This is the body of a robot joint: a barrel with a side branch, 3,000 a year. Levels run along the barrel from where the two axes cross, plus toward the cap.

In the barrel sit a reducer, Ø110, from −59 to −37, with twelve M4 on Ø102 and an O-ring behind it; a 25 x 40 x 4 shaft seal; a 25 x 37 x 7 bearing from −36 to −29, held by a 1.5 mm snap ring; a stator, Ø85, from −20 to 10; and a plate, Ø109, on a seat at 22, with four M4 on Ø96, which centres in the same Ø85 bore as the stator and carries the rotor's rear bearing. The rotor must run true to the reducer. The cap's joint is tilted 15°, highest over the branch, and crosses the axis at 47.

The branch's face is 69 mm out. It takes a flange Ø109.9 and 7 mm thick, flush, with ten M4 on Ø98 and, through the branch's rim on the cap's side, an M3 screw with a Ø4 shoulder that sets its angle, and wires pass from its middle to the cap end. When a brake catches, it takes 315 Nm, as torque at the output and as bending at the branch, or as torque there too where the next joint's output sits on it. Dust and splashes must stay out.

At 3,000 a year, with ribs, pockets and a wire passage inside, this is a die casting in A380. The barrel's inside wall has 1.2° of draft, and machined faces carry 0.6 mm of stock.

The barrel is Ø118, which leaves 4 mm round the reducer and 3.25 mm in the shallow waist at that end. Twelve M4 on Ø102 share the 315 Nm at about 515 N each; as torque at the branch, the ten on Ø98 share it at about 643 N each. A thin sleeve holds the stator, and ribs outside it carry the screws of reducer and plate.

Behind the branch's recess the metal is cut into pockets. The ribs between the outer ones are 7.2 mm thick where the ten threads start, so each M4 has 1.6 mm beside it. A window leads the wires from the branch into the barrel.

Three set-ups finish it: output end, cap end, branch. Reducer pilot, shaft seal and bearing seat are all cut from the output end in one of them, which keeps the rotor's front bearing true to the reducer. The rear bearing follows the sleeve's bore, which is cut from the cap end, so that set-up must locate on the finished reducer pilot.

The part in CadQuery (millimetres):

```python
"""Large housing."""

import math
import cadquery as cq

PITCH = {2: 0.4, 2.5: 0.45, 3: 0.5, 4: 0.7, 6: 1.0, 8: 0.5}  # M8 is a fine thread, not used here
HEAD = {2: 3.8, 2.5: 4.5, 3: 5.5, 4: 7}
BEARING_GRIP = 0.01
SHOULDER = {2.5: (3, 4), 3: (4, 5)}
LOCATING_FLOAT = 0.3  # the slot for the locating screw's shoulder is so much longer than wide: the screw clocks a flange and lets it seat
LEAD_IN = 0.4
SHORT_M4 = 14  # length of the screws that hold the plate
SLANT = 15  # of the rim under the cap
FLARE, FLARE_HEIGHT = 1, 6
CORE_DRAFT = 1.2
RIB_DRAFT = 0.8
BOSS_DRAFT = 2.5
CAST_STOCK = 0.6
COUPLING_ANGLES = [30, 60, 90, 120, 150, 210, 240, 270, 300, 330]  # from the locating screw
POCKETS = 12  # between the ribs of a branch
GEAR_SINK, O_RING, O_RING_GAP = 1, 1.5, 1.2
SEAL_WIDTH = 4
LEDGE = 1.5


class Module:
    """The sizes of one joint module. Its frame: z along the barrel toward the cap, x along the branch."""

    radius, branch, blend, end, mate, face, rim, top = 59, 58, 3, 60, 71.5, 69, 47, 82
    crease = (-27, -56, 0.75)
    cap_wall = 3
    locating_screw = (3, 10)
    wall, rib, boss, screw, recess = 3.5, 2.8, 7.2, 4, 7
    flange_d, coupling_circle, coupling_screw = 110, 98, 14
    spanner_gap, carrier_sink = 5.2, 5.2
    gear_d, gear_length, gear_circle, gear_screws, gear_screw, o_ring = 110, 22, 102, 12, 30, 92  # size 25 hat gear
    bearing, snap_ring, shaft_seal = (25, 37, 7), (38.2, 1.5, 2.3), 40
    stator_d, stack_level = 85, -20
    plate_seat, plate_thick, plate_d, plate_circle, plate_screw = 22, 8, 109, 96, SHORT_M4

    def __init__(m):
        m.gear_face = GEAR_SINK - m.end
        m.gear_seat = m.gear_face + m.gear_length
        m.carrier_height = m.gear_face + m.mate - m.spanner_gap
        m.web_top = m.gear_seat + O_RING_GAP + m.wall
        m.front_bearing = m.gear_seat + 1
        m.ledge = m.front_bearing + m.bearing[2]
        m.snap_level = m.front_bearing - m.snap_ring[1]
        m.seal_floor = m.snap_level - LEDGE
        m.hub_end = m.seal_floor - SEAL_WIDTH - 0.5
        m.gear_angles = [(k + 0.5) * 360 / m.gear_screws for k in range(m.gear_screws)]
        m.plate_angles = [side * (180 / m.gear_screws + quarter) % 360 for side in (1, -1) for quarter in (0, 90)]


LARGE = Module()


def tan(degrees):
    return math.tan(math.radians(degrees))


def polar(radius, degrees):
    return radius * math.cos(math.radians(degrees)), radius * math.sin(math.radians(degrees))


def circle_of(diameter, angles):
    return [polar(diameter / 2, a) for a in angles]


def evenly(count, first=0):
    return [first + k * 360 / count for k in range(count)]


def chamfered(corners):
    """The outline through corners (r, z); a third number chamfers that corner."""
    outline = []
    for k, (r, z, *size) in enumerate(corners):
        for other in (corners[k - 1], corners[(k + 1) % len(corners)]) if size else ():
            share = size[0] / math.dist((r, z), other[:2])
            outline.append((r + (other[0] - r) * share, z + (other[1] - z) * share))
        outline += [] if size else [(r, z)]
    return outline


def turned(corners):
    """A round piece, from half its section."""
    return cq.Workplane("XZ").polyline(chamfered(corners)).close().revolve(360, (0, 0, 0), (0, 1, 0))


def ring(bore, outside, low, high):
    return turned([(bore / 2, low), (outside / 2, low), (outside / 2, high), (bore / 2, high)])


def placed(piece, places):
    """Separate copies of a piece."""
    return cq.Workplane(obj=cq.Compound.makeCompound([piece.val().moved(place) for place in places]))


def beyond(plane):
    """All that lies on the side that the plane's normal points to."""
    return cq.Workplane(plane).rect(400, 400).extrude(200)


def below(level):
    return beyond(cq.Plane((0, 0, level), (1, 0, 0), (0, 0, -1)))


def tap_drill(size, depth):
    """Diameter and depth of the hole for a thread of that depth."""
    return size - PITCH[size], depth + 1.6 * PITCH[size]


def thread_depth(size, engaged):
    return round(engaged + 1.6 * PITCH[size], 1)


def tapped_hole(size, depth):
    core, drilled = tap_drill(size, depth)
    return turned([(0, 0), (size / 2, 0), (size / 2, -depth), (core / 2, -depth), (core / 2, -drilled), (0, -drilled - core / 2 / tan(59))])


def rim_plane(m, lift=0):
    return cq.Plane((0, 0, m.rim + lift), (1, 0, tan(SLANT)), (-tan(SLANT), 0, 1))


def oval(m, radius, lift):
    """A circle round the barrel, as it lies in a plane parallel to the slanted rim."""
    return cq.Workplane(rim_plane(m, lift)).ellipse(radius * math.hypot(1, tan(SLANT)), radius).val()


def barrel(m, radius):
    return cq.Workplane("XY").cylinder(2 * m.top, radius).rotate((0, 0, 0), (0, 0, 1), 180)


def branch_place(m):
    """The coupling on a branch: z points out of its face, x to the locating screw."""
    return cq.Location(cq.Plane((m.face, 0, 0), (0, 0, 1), (1, 0, 0)))


def coupling_thread(m):
    return thread_depth(m.screw, m.coupling_screw - m.recess)


def locating_place(m):
    """Where the locating screw's head bears, in a coupling's frame."""
    return cq.Location(cq.Plane((m.branch - 0.3, 0, -m.recess / 2), (0, 1, 0), (1, 0, 0)))


def locating_seat(m):
    """The locating screw's spot face, and under its head a slot along the coupling's axis."""
    size = m.locating_screw[0]
    width, length = SHOULDER[size]
    slot = cq.Workplane("XY").slot2D(LOCATING_FLOAT + width, width, 90).extrude(-length)
    return cq.Workplane("XY").circle(HEAD[size] / 2 + 0.1).extrude(3).union(slot)


def coupling_seat(m):
    """What is machined out of a coupling face: recess, ten threads, and the locating screw's seat."""
    r = m.flange_d / 2
    threads = [cq.Location((x, y, -m.recess)) for x, y in circle_of(m.coupling_circle, COUPLING_ANGLES)]
    return (
        turned([(0, -m.recess), (r, -m.recess), (r, -LEAD_IN), (r + LEAD_IN, 0), (0, 0)])
        .union(placed(tapped_hole(m.screw, coupling_thread(m)), threads))
        .union(placed(locating_seat(m), [locating_place(m)]))
    )


def crease_body(m):
    """All that lies above the arched crease, which ramps down to the barrel's waist."""
    peak, foot, step = m.crease

    def loop(radius, level, arch=0):
        points = [cq.Vector(*polar(radius, a), level + arch * math.sin(math.radians(a)) ** 2) for a in evenly(24, 7.5)]
        return cq.Wire.assembleEdges([cq.Edge.makeSpline(points, periodic=True, parameters=list(range(25)))])

    return cq.Solid.makeLoft([loop(m.radius - 8, -m.end - 8), loop(m.radius - 2 * step, foot - 3, peak - foot),
                              loop(m.radius + step, foot + 3, peak - foot), loop(m.radius + 6, m.top + 10)], True)


def housing_skin(m):
    waist = (
        ring(2 * (m.radius - m.crease[2]), 2 * m.radius + 0.4, -m.end - 2, 0)
        .cut(cq.Workplane(obj=crease_body(m)))
        .cut(cq.Workplane("YZ").circle(m.branch + m.blend + 0.4).extrude(m.face))
    )
    branch = cq.Workplane(cq.Plane((0, 0, 0), (0, 0, -1), (1, 0, 0))).circle(m.branch).extrude(m.face + CAST_STOCK)
    flare = cq.Solid.makeLoft([oval(m, m.radius - 0.3, -FLARE_HEIGHT), oval(m, m.radius + FLARE, -2), oval(m, m.radius + FLARE - 0.1, 1)], True)
    return (
        barrel(m, m.radius)
        .union(branch)
        .edges().filter(lambda e: e.geomType() not in ("LINE", "CIRCLE")).fillet(m.blend)
        .cut(waist)
        .union(cq.Workplane(obj=flare))
        .cut(beyond(rim_plane(m)))
        .cut(below(-m.end - CAST_STOCK))
    )


def wall_inside(m, z):
    """Radius of the barrel's inside at z."""
    return m.radius - m.cap_wall - (m.rim + m.radius * tan(SLANT) - z) * tan(CORE_DRAFT)


def sector(inner, outer, gap, corner, half=180 / POCKETS, whole=False):
    """One pocket about the x axis, between two ribs that are gap thick; a whole one takes in all the inner circle."""
    def side(radius):
        return polar(radius, half - math.degrees(math.asin(gap / 2 / radius)))

    (x0, y0), (x1, y1) = side(inner), side(outer)
    outline = (
        cq.Workplane("XY")
        .moveTo(x0, -y0)
        .lineTo(x1, -y1)
        .threePointArc((outer, 0), (x1, y1))
        .lineTo(x0, y0)
        .threePointArc((-inner if whole else inner, 0), (x0, -y0))
        .close()
        .val()
    )
    corners = [v for v in outline.Vertices() if not whole or math.hypot(v.X, v.Y) > (inner + outer) / 2]
    return outline.fillet2D(corner, corners)


def pocket(m, inner, outer, gap):
    """A drafted pocket that sinks from the branch's face."""
    def outline(depth):
        less = (depth - m.recess) * tan(CORE_DRAFT + 0.3)
        return sector(inner + less, outer - less, gap + 2 * less, 1.8 - less).moved(cq.Location((0, 0, -depth)))

    return cq.Workplane(obj=cq.Solid.makeLoft([outline(0), outline(0.7 * m.face)], True))


def wire_window(m):
    """The way for the harness: from the middle of the branch toward the cap, and through the barrel's wall."""
    def outline(depth):
        less = (depth - m.recess) * tan(BOSS_DRAFT)
        wire = sector(0.33 * m.branch - less, 0.69 * m.branch - less, m.rib + 2 * less, 0.07 * m.branch - less, 360 / POCKETS, whole=True)
        return wire.moved(branch_place(m) * cq.Location((0, 0, -depth)))

    window = cq.Solid.makeLoft([outline(depth) for depth in (1, 0.5 * m.face)], True)
    return cq.Workplane(obj=window).cut(barrel(m, wall_inside(m, m.web_top) - 0.5))


def gear_thread(m):
    return thread_depth(m.screw, m.gear_screw - m.gear_length - m.carrier_height + m.carrier_sink)


def plate_thread(m):
    return thread_depth(m.screw, m.plate_screw - m.plate_thick)


def housing_casting(m):
    """The die casting, with draft, and with stock on the faces that are machined."""
    s, steep, core = CAST_STOCK, tan(BOSS_DRAFT), tan(CORE_DRAFT)
    sleeve, seat, top = m.stator_d / 2, m.bearing[1] / 2, m.plate_seat + s
    hub, hub_top, web_face = seat + m.wall, m.ledge + LEDGE, m.gear_seat + O_RING_GAP
    # round the motor sleeve, less the ribs that take the screws
    room = turned([(wall_inside(m, m.top), m.top), (wall_inside(m, m.web_top), m.web_top, 1),
                   (sleeve + m.wall + (top - m.web_top) * core, m.web_top, 1), (sleeve + m.wall, top), (sleeve - s + 0.2, top),
                   (sleeve - s - 0.3, m.stack_level + s), (sleeve - 1.6, m.stack_level + s), (sleeve - 2.1, m.web_top, 0.8),
                   (hub + 0.2, m.web_top, 0.6), (hub, hub_top), (seat - LEDGE - s + 0.1, hub_top), (seat - LEDGE - s, m.ledge - s - 0.1),
                   (0, m.ledge - s - 0.1), (0, m.top)])
    for angle in m.gear_angles:
        high = top if angle in m.plate_angles else m.gear_seat + tap_drill(m.screw, gear_thread(m))[1] + 2.5
        half, low = m.boss / 2, m.web_top - 1
        foot = half + (high - low) * (tan(RIB_DRAFT) if angle in m.plate_angles else steep)
        rib = (
            cq.Workplane("YZ", origin=(sleeve + 1, 0, 0))
            .polyline([(-foot, low), (foot, low), (half, high), (-half, high)])
            .close()
            .extrude(m.radius - sleeve)
            .rotate((0, 0, 0), (0, 0, 1), angle)
        )
        room = room.cut(rib)

    places = [branch_place(m) * cq.Location((0, 0, 0), (0, 0, 1), a) for a in evenly(POCKETS, 180 / POCKETS)]
    outer_pockets = placed(pocket(m, 0.69 * m.branch + m.rib, m.branch - m.wall - 0.3, m.boss), places).cut(barrel(m, m.radius - 0.1))
    inner_pockets = placed(pocket(m, 0.33 * m.branch + m.rib, 0.69 * m.branch, m.rib), places[1:-1]).cut(barrel(m, m.radius - 0.1))

    gear_room = turned([(0, -m.end - 1), (m.gear_d / 2 - s + 0.25, -m.end - 1), (m.gear_d / 2 - s - 0.35, m.gear_seat - s),
                        (m.o_ring / 2 + O_RING - s, m.gear_seat - s), (m.o_ring / 2 - 1, web_face + 0.3), (hub + 0.3, web_face + 0.3), (hub, m.hub_end),
                        (seat - s + 0.2, m.hub_end), (seat - s - 0.2, m.ledge - s), (0, m.ledge - s)])
    recess = turned([(0, 1), (m.flange_d / 2 - s + 0.2, 1), (m.flange_d / 2 - s - 0.2, s - m.recess), (0, s - m.recess)])
    return (
        housing_skin(m)
        .cut(room)
        .cut(gear_room)
        .cut(placed(recess, [branch_place(m)]))
        .cut(outer_pockets)
        .cut(inner_pockets)
        .cut(wire_window(m))
    )


m = LARGE

gear, relief, sleeve, seat = m.gear_d / 2, m.o_ring / 2 + O_RING, m.stator_d / 2, (m.bearing[1] + BEARING_GRIP) / 2
seal, web_face = m.shaft_seal / 2, m.gear_seat + O_RING_GAP
part = housing_casting(m)

# output end: face, pilot bore, seat and O-ring step for the reducer
part = part.cut(below(-m.end))
part = part.cut(turned([(relief - 5, -m.end), (gear + LEAD_IN, -m.end), (gear, LEAD_IN - m.end), (gear, m.gear_seat), (relief, m.gear_seat),
                        (relief, web_face), (relief - 5, web_face)]))
gear_holes = [cq.Location((x, y, m.gear_seat), (1, 0, 0), 180) for x, y in circle_of(m.gear_circle, m.gear_angles)]
part = part.cut(placed(tapped_hole(m.screw, gear_thread(m)), gear_holes))

# from the same end, so that the front bearing is true to the pilot: seats of shaft seal, snap ring and front bearing
part = part.cut(turned([(0, m.hub_end), (seal + LEAD_IN, m.hub_end), (seal, m.hub_end + LEAD_IN), (seal, m.seal_floor), (seat + LEAD_IN, m.seal_floor), (seat, m.seal_floor + LEAD_IN),
                        (seat, m.ledge), (seat - LEDGE, m.ledge), (seat - LEDGE, m.ledge + LEDGE), (0, m.ledge + LEDGE)]))
part = part.cut(ring(seat, m.snap_ring[0], m.snap_level, m.front_bearing + 0.1))

# cap end: seats of rear plate and stator
part = part.cut(turned([(0, m.plate_seat + 2), (m.plate_d / 2 + 0.5, m.plate_seat + 2), (m.plate_d / 2 + 0.5, m.plate_seat), (sleeve + LEAD_IN, m.plate_seat),
                        (sleeve, m.plate_seat - LEAD_IN), (sleeve, m.stack_level), (0, m.stack_level)]))
plate_holes = [cq.Location((x, y, m.plate_seat)) for x, y in circle_of(m.plate_circle, m.plate_angles)]
part = part.cut(placed(tapped_hole(m.screw, plate_thread(m)), plate_holes))

# branch: face and coupling
part = part.cut(beyond(cq.Plane((m.face, 0, 0), (0, 1, 0), (1, 0, 0))))
part = part.cut(placed(coupling_seat(m), [branch_place(m)]))

result = part
```
